- Fixed body of a sprung belt tensioner; 60,000 a year.
- Datum: pivot axis; heights forward from the rear plate's back; angles anticlockwise from the released arm, seen from the front.
- M8 engine bosses: radius 58, -4.5°, height -1; radius 44, 153°, height 18.
- Two bushes, 16 mm outside, 17 long, flanges 22 x 1; arm's hub starts at height 45.
- Turning plate, 60 mm across, front at height 3, but 4.8 in the middle, out to radius 11; on it a 59/43 mm friction ring, 2 thick, with eight 6 x 4 x 1.5 wedge keys at radius 25.5.
- Spring: 6.5 wire, 50 mean diameter; a straight 3 mm end, then from 0° and height 9 it climbs 7.25 a turn; 1,180 N on its end, 580 N axially.
- Seal ring, 60.5 mm, enters the rim at height 42; its tab, 6.1 wide at 9°, reaches down to height 35.8.
- Arm swings to -40°. Its finger (0°, 5.2 wide at height 35) and heel (ends at -20°) span radius 33.2 to 42, down to height 31.
- 5 mm locking pin: radius 37.5, -154°.
- Belt: 680 N at height 76.
- Fitter's wrench: up to 75 N m on the arm, against its stop at -40°.

The housing joins many features at different heights, all reachable along the pivot, so it is pressure die cast in aluminium A380 with its draw that way.

A cup with a 4 mm floor separates the plate's recess from the spring room. The pivot tube runs forward to height 43 and spaces the bushes 38.3 mm over their flanges, against the tilting pull of the belt. Eight gussets brace its root.

Ribs rise with the spring's end turn. An abutment takes the wire's end, and a 60 degree backrest a quarter turn away takes the sideways reaction. Two lugs on the wall stop the arm, and a third takes the pin.

Both ears are hollowed to keep walls even, and both give the bolts 16 mm of grip. Pivot bore, bolt holes and seats have 0.5 mm of stock and are cut in one holding. The bolt seats are only about 15 mm across, so bolt torque must stay moderate: about 20 N m, which gives some 12.5 kN a bolt. Much less won't do either. The belt tilts the housing about the line through both bolts with 680 N x 71 mm = 48 N m, and the seats begin to open below 9 kN a bolt.

The model, in CadQuery:

```python
"""Housing."""

import cadquery as cq
from math import acos, cos, degrees, radians, sin, tan

DRAFT_OUT, DRAFT_CORE, DRAFT_IN = 1.5, 2, 3  # outsides, deep cores, pockets
EDGE_R, ROOT_R, CORNER_R = 1.4, 0.6, 2.5  # edges, floors of pockets, their corners
STOCK = 0.5
RIB_W = 3.4
GATE_W, GATE_T, GATE_LAND = 14, 2, 0.3  # the flat where the gate is cut off
CUP_R, CUP_REAR, CUP_PART, CUP_TOP = 34.2, 0.5, 13.5, 42
WALL_R, WALL_STEP = 33.5, 0.2
RECESS_R = 30.6
RECESS_FLOOR, FLOOR_TOP, BORE_R = 5, 9, 30.2
TUBE_R, TUBE_TOP, TUBE_BORE, TUBE_ROOT_R, TUBE_WAIST = 11.5, 43, 16, 2, 25
GUSSETS, GUSSET_R, GUSSET_TOP = 8, 20.5, 26
PAD_R, PAD_END, PAD_CREST = 34.9, 47, 69
STEP_FROM, STEP_PART = 100, 23  # the parting steps forward round the short ear
STEP_TO, PAD_TO = 215, 218
LONG_EAR = dict(reach=58, angle=-4.5, r=9, seat=-1, rear=CUP_REAR, part=CUP_PART, front=15)
SHORT_EAR = dict(reach=44, angle=153, r=8.3, seat=18, rear=21.5, part=STEP_PART, front=34)
EAR_WEB, EAR_BOSS_R, LONG_EAR_WALL, SHORT_EAR_WALL, SHORT_EAR_RIB = 5.5, 7.6, 3.8, 3, 6
RELIEF_FLOOR = 12  # pocket in the long ear's front
MOUNT_HOLE, MOUNT_MOUTH, MOUTH_DEPTH, SPOT_FACE_D = 9, 10, 10, 16  # clearance for M8, ISO 273 medium
LABEL_X, LABEL_Y, LABEL_Z = 43, -3.5, 4.5
LUG_R, LUG_W, LUG_TOP = 41.5, 7, 35.5
NOTCH_FROM, NOTCH_TO = 1.5, 8
LOAD_LUG_R, TRAVEL = 37.5, 40
CAP_BORE_R = 30.5
CAP_ROOF = 59
LEVER_FLOOR = 58.5
FINGER_W = 6.4
HEEL_ARC = 20
LOCK_D, LOCK_AT, LOCK_BOSS_R, LOCK_ANGLE = 5.2, 37.5, 5.5, -115
LOCKED_ANGLE = LOCK_ANGLE - TRAVEL + 1
COLLAR_D = 22
COLLAR_SEAT, BUSH_LEAD = 6.7, 1.2
DISC_D, DISC_HOLE = 59, 43  # 6 N m of friction at a coefficient of 0.4
KEYS, KEY_L, KEY_W, KEY_H, KEY_FLANK = 8, 6, 4, 1.5, 15  # wedges, which seat without backlash
WIRE = 6.5
COIL_R = 25
TURNS = 6
LEG = 3
ABUTMENT_T, ABUTMENT_H, BACKREST_ARC = 6, 6, 60
FITTED_LENGTH = CAP_ROOF - FLOOR_TOP
PITCH = (FITTED_LENGTH - WIRE) / TURNS


def lean(height, angle):
    """How far a face at that angle moves aside over that height."""
    return height * tan(radians(angle))


def polar(r, angle):
    return r * cos(radians(angle)), r * sin(radians(angle))


def spun(body, angle):
    """A body turned about z."""
    return body.rotate((0, 0, 0), (0, 0, 1), angle)


def drafted(outline, z0, z1, angle, end_r=0):
    """An outline at z0, extruded up or down to z1 with draft, and its far edge rounded."""
    body = cq.Workplane().placeSketch(outline).extrude(abs(z1 - z0), taper=angle)
    if end_r:
        end = max(body.faces().vals(), key=lambda face: face.Center().z)
        body = body.newObject([end]).edges().fillet(end_r)
    if z1 < z0:
        body = body.mirror("XY")
    return body.translate((0, 0, z0))


def turned(points, start=0, arc=360):
    """A profile of (radius, height) points, revolved about z."""
    body = cq.Workplane("XZ").polyline(points).close().revolve(arc, (0, 0, 0), (0, 1, 0))
    return spun(body, start)


def disc(r):
    return cq.Sketch().circle(r)


def pin(r, z0, z1, angle=0, end_r=0):
    """A round boss or core pin, of radius r at z0, that tapers toward z1."""
    return drafted(disc(r), z0, z1, angle, end_r)


def bar(x0, x1, y0, y1, r=0.8):
    """A rectangle with round corners."""
    return (
        cq.Sketch()
        .push([((x0 + x1) / 2, (y0 + y1) / 2)])
        .rect(x1 - x0, y1 - y0)
        .reset()
        .vertices()
        .fillet(r)
        .reset()
    )


def link(r0, r1, length):
    """Two circles along x, joined by their tangents."""
    a = degrees(acos((r0 - r1) / length))
    x, y = polar(r1, a)
    outline = (
        cq.Workplane()
        .moveTo(*polar(r0, a))
        .threePointArc((-r0, 0), polar(r0, -a))
        .lineTo(length + x, -y)
        .threePointArc((length + r1, 0), (length + x, y))
        .close()
    )
    return cq.Sketch().face(outline.val())


def pocket(r0, r1, length, wall, hub_r, boss_r, corner_r, rib=0):
    """The room in a link between its side walls, its hub, its boss and its rib."""
    outline = (
        link(r0 - wall, r1 - wall, length)
        .circle(hub_r, mode="s")
        .push([(length, 0)])
        .circle(boss_r, mode="s")
        .reset()
    )
    if rib:
        outline = outline.rect(2 * length, rib, mode="s")
    return outline.clean().vertices().fillet(corner_r).reset()


def sector(inner_r, outer_r, arc):
    """A piece of a ring that runs clockwise from x, with round corners."""
    return (
        cq.Sketch()
        .polygon([(0, 0), polar(2 * outer_r, -arc), (2 * outer_r, 0), (0, 0)])
        .circle(outer_r, mode="i")
        .circle(inner_r, mode="s")
        .clean()
        .vertices()
        .fillet(1.1)
        .reset()
    )


def spring_seat(hub_r, gusset_h):
    """One end of the spring room: gussets, ribs that rise with the end turn, the abutment for the wire's
    end, and a quarter turn from it a curved backrest for the sideways reaction."""
    wall = CAP_BORE_R + 1
    rest = COIL_R + WIRE / 2 - lean(WIRE / 2 + PITCH / 4, DRAFT_IN)
    angles = range(360 // GUSSETS, 360, 360 // GUSSETS)
    gusset = drafted(bar(hub_r - 2, GUSSET_R, -RIB_W / 2, RIB_W / 2, 1), 0, gusset_h, DRAFT_CORE)
    seat = gusset
    for angle in angles:
        seat = seat.union(spun(gusset, angle))
    seat = seat.cut(turned([(GUSSET_R, PITCH), (GUSSET_R, gusset_h), (hub_r + 1, gusset_h)]))
    for angle in angles:
        rib = bar(GUSSET_R - 3, wall, 0.2 - RIB_W / 2, RIB_W / 2 - 0.2)
        seat = seat.union(spun(drafted(rib, 0, PITCH * (angle - 3) / 360, DRAFT_IN), angle))
    seat = seat.union(drafted(bar(GUSSET_R, wall, -LEG - ABUTMENT_T, -LEG), 0, ABUTMENT_H, DRAFT_CORE))
    backrest = drafted(sector(rest, wall, BACKREST_ARC), 0, PITCH, DRAFT_IN)
    return seat.union(spun(backrest, 90 + BACKREST_ARC / 2))


def disc_keys(z, length, height):
    """The wedges on the friction disc's back, or their pockets."""
    key = drafted(bar(-length / 2, length / 2, -KEY_W / 2, KEY_W / 2, 1), z, z + height, KEY_FLANK)
    key = key.translate(((DISC_D + DISC_HOLE) / 4, 0, 0))
    return [spun(key, i * 360 / KEYS) for i in range(KEYS)]


def lock_core(angle, z0, z1):
    """A hole for the lock pin, cored from both ends."""
    return [
        pin((LOCK_D - STOCK) / 2, mouth, (z0 + z1) / 2, DRAFT_IN).translate((*polar(LOCK_AT, angle), 0))
        for mouth in (z0, z1)
    ]


def gate_land(r, parting):
    return drafted(bar(r - 2, r + GATE_LAND, -GATE_W / 2 - 0.5, GATE_W / 2 + 0.5, 0.4), parting, parting - GATE_T, 1)


def ear(room, reach, angle, r, seat, rear, part, front):
    """A mounting ear with its pocket and bolt boss, as cast."""
    body = (
        drafted(link(CUP_R, r, reach), part, rear, DRAFT_OUT, EDGE_R)
        .union(drafted(link(CUP_R, r, reach), part, front, DRAFT_IN, EDGE_R))
        .cut(drafted(room, rear, front - EAR_WEB, DRAFT_IN, ROOT_R))
        .union(pin(EAR_BOSS_R, rear + 1, seat - STOCK, DRAFT_OUT).translate((reach, 0, 0)))
    )
    return spun(body, angle)


def long_ear_pocket():
    return pocket(CUP_R, LONG_EAR["r"], LONG_EAR["reach"], LONG_EAR_WALL, CUP_R - 0.5, EAR_BOSS_R + 0.1, CORNER_R)


def long_ear_relief():
    """Cores out the long ear from the front."""
    return spun(drafted(long_ear_pocket(), LONG_EAR["front"], RELIEF_FLOOR, DRAFT_IN, ROOT_R), LONG_EAR["angle"])


def raised_pad():
    """The thick part of the wall. It carries the short ear, and runs out in a ramp."""
    outline = (
        cq.Workplane()
        .moveTo(*polar(PAD_R, PAD_CREST))
        .threePointArc(polar(PAD_R, (PAD_CREST + PAD_TO) / 2), polar(PAD_R, PAD_TO))
        .lineTo(0, 0)
        .lineTo(*polar(PAD_R / cos(radians(PAD_CREST - PAD_END)), PAD_END))
        .close()
    )
    sketch = cq.Sketch().face(outline.val()).vertices(">X").fillet(2).reset()
    step = [(CUP_R, CUP_PART), (LUG_R, CUP_PART), (LUG_R, STEP_PART), (PAD_R - lean(STEP_PART - CUP_PART, DRAFT_IN), STEP_PART)]
    return drafted(sketch, CUP_PART, CUP_TOP, DRAFT_IN).cut(turned(step, STEP_FROM, STEP_TO - STEP_FROM))


def stop_lug(reach, root, top, offset):
    """A stop on the housing's wall. Its drafted face lies flat on that of the arm, which is offset from a radius."""
    face = offset - lean(LEVER_FLOOR - root, DRAFT_OUT)
    return drafted(bar(GUSSET_R, reach, face, face + LUG_W, 1.6), root, top, DRAFT_OUT, ROOT_R)


def spring_room():
    """The room between the pivot tube and the wall, rounded at the tube's root."""
    inner = (TUBE_R + lean(TUBE_TOP - FLOOR_TOP, DRAFT_CORE), FLOOR_TOP)
    outer = (BORE_R - lean(CUP_TOP - FLOOR_TOP, DRAFT_CORE), FLOOR_TOP)
    top = (BORE_R + lean(TUBE_TOP - CUP_TOP, DRAFT_CORE), TUBE_TOP)
    profile = (
        cq.Sketch()
        .polygon([(TUBE_R, TUBE_TOP), inner, outer, top, (TUBE_R, TUBE_TOP)])
        .vertices(cq.selectors.NearestToPointSelector((*inner, 0)))
        .fillet(TUBE_ROOT_R)
        .reset()
    )
    return cq.Workplane("XZ").placeSketch(profile).revolve(360, (0, 0, 0), (0, 1, 0))


def housing_casting():
    short_pockets = pocket(CUP_R, SHORT_EAR["r"], SHORT_EAR["reach"], SHORT_EAR_WALL, CUP_R + 0.4, EAR_BOSS_R + 0.1, EDGE_R, SHORT_EAR_RIB)
    inside_long_ear = link(CUP_R - 2, LONG_EAR["r"] - 2, LONG_EAR["reach"])
    label = bar(BORE_R - 2, LABEL_X, LABEL_Y, CUP_R, CORNER_R).face(inside_long_ear, angle=LONG_EAR["angle"], mode="i").clean()

    # Short ear and raised pad
    housing = (
        ear(short_pockets, **SHORT_EAR)
        .intersect(turned([(0, 0), (2 * CUP_R, 0), (2 * CUP_R, CUP_TOP), (0, CUP_TOP)], STEP_FROM - 3, STEP_TO - STEP_FROM))
        .union(raised_pad())
    )
    # Long ear, with the label pad in its pocket
    housing = (
        housing.union(ear(long_ear_pocket(), **LONG_EAR))
        .cut(long_ear_relief())
        .union(drafted(label, RELIEF_FLOOR - 1, LABEL_Z, DRAFT_IN, ROOT_R))
        .union(spun(gate_land(CUP_R, CUP_PART), -90))
    )
    # Wall, free stop, load stop, the lock pin's lug, and the notch in the rim
    lock_lug = bar(GUSSET_R, LOCK_AT + LOCK_BOSS_R, -LOCK_BOSS_R, LOCK_BOSS_R, 4)
    housing = (
        housing.union(pin(WALL_R, CUP_PART, LUG_TOP, DRAFT_CORE))
        .union(pin(WALL_R - WALL_STEP - lean(LUG_TOP - CUP_PART, DRAFT_CORE), LUG_TOP, CUP_TOP, DRAFT_OUT))
        .union(stop_lug(LUG_R, RELIEF_FLOOR - 1, LUG_TOP, FINGER_W / 2))
        .union(spun(stop_lug(LOAD_LUG_R, CUP_PART, CUP_TOP, 0).mirror("XZ"), -TRAVEL - HEEL_ARC))
        .union(spun(drafted(lock_lug, STEP_PART, CUP_TOP, DRAFT_OUT, ROOT_R), LOCKED_ANGLE))
        .cut(drafted(bar(GUSSET_R, LUG_R, NOTCH_FROM, NOTCH_TO), CUP_TOP, LUG_TOP, DRAFT_IN))
    )
    # Plate recess, spring room, pivot tube and spring seat
    housing = (
        housing.cut(pin(RECESS_R, CUP_REAR, RECESS_FLOOR, DRAFT_IN, 0.5))
        .union(pin(TUBE_R + 1, CUP_TOP, TUBE_TOP))
        .cut(spring_room())
        .union(spring_seat(TUBE_R, GUSSET_TOP - FLOOR_TOP).translate((0, 0, FLOOR_TOP)))
    )
    # Cored holes: pivot with its lead-ins, rear collar's seat, pockets for the disc's keys, lock pin, bolts
    for mouth, inward in ((COLLAR_SEAT, 2), (TUBE_TOP, -2)):
        housing = housing.cut(pin((TUBE_BORE - STOCK) / 2, mouth, TUBE_WAIST, DRAFT_CORE))
        housing = housing.cut(pin(TUBE_BORE / 2 + BUSH_LEAD, mouth, mouth + inward, 45))
    housing = housing.cut(pin(COLLAR_D / 2 + 0.7, RECESS_FLOOR, COLLAR_SEAT, DRAFT_IN, 0.5))
    for core in disc_keys(RECESS_FLOOR, KEY_L + 1, KEY_H + 0.3) + lock_core(LOCKED_ANGLE, STEP_PART, CUP_TOP):
        housing = housing.cut(core)
    for e in (LONG_EAR, SHORT_EAR):
        at = (*polar(e["reach"], e["angle"]), 0)
        housing = housing.cut(pin(MOUNT_MOUTH / 2, e["seat"] - STOCK, e["seat"] + MOUTH_DEPTH, DRAFT_IN).translate(at))
        housing = housing.cut(pin((MOUNT_HOLE - STOCK) / 2, e["seat"] + MOUTH_DEPTH, e["front"], DRAFT_IN).translate(at))
    return housing


bolts = [polar(e["reach"], e["angle"]) for e in (LONG_EAR, SHORT_EAR)]
holes = (
    cq.Workplane()
    .circle(TUBE_BORE / 2)
    .pushPoints([polar(LOCK_AT, LOCKED_ANGLE)])
    .circle(LOCK_D / 2)
    .pushPoints(bolts)
    .circle(MOUNT_HOLE / 2)
    .extrude(TUBE_TOP + 1, both=True)
)
housing = housing_casting().cut(holes)
for e, at in zip((LONG_EAR, SHORT_EAR), bolts):
    housing = housing.cut(pin(SPOT_FACE_D / 2, e["seat"], e["seat"] - STOCK).translate((*at, 0)))

result = housing
```
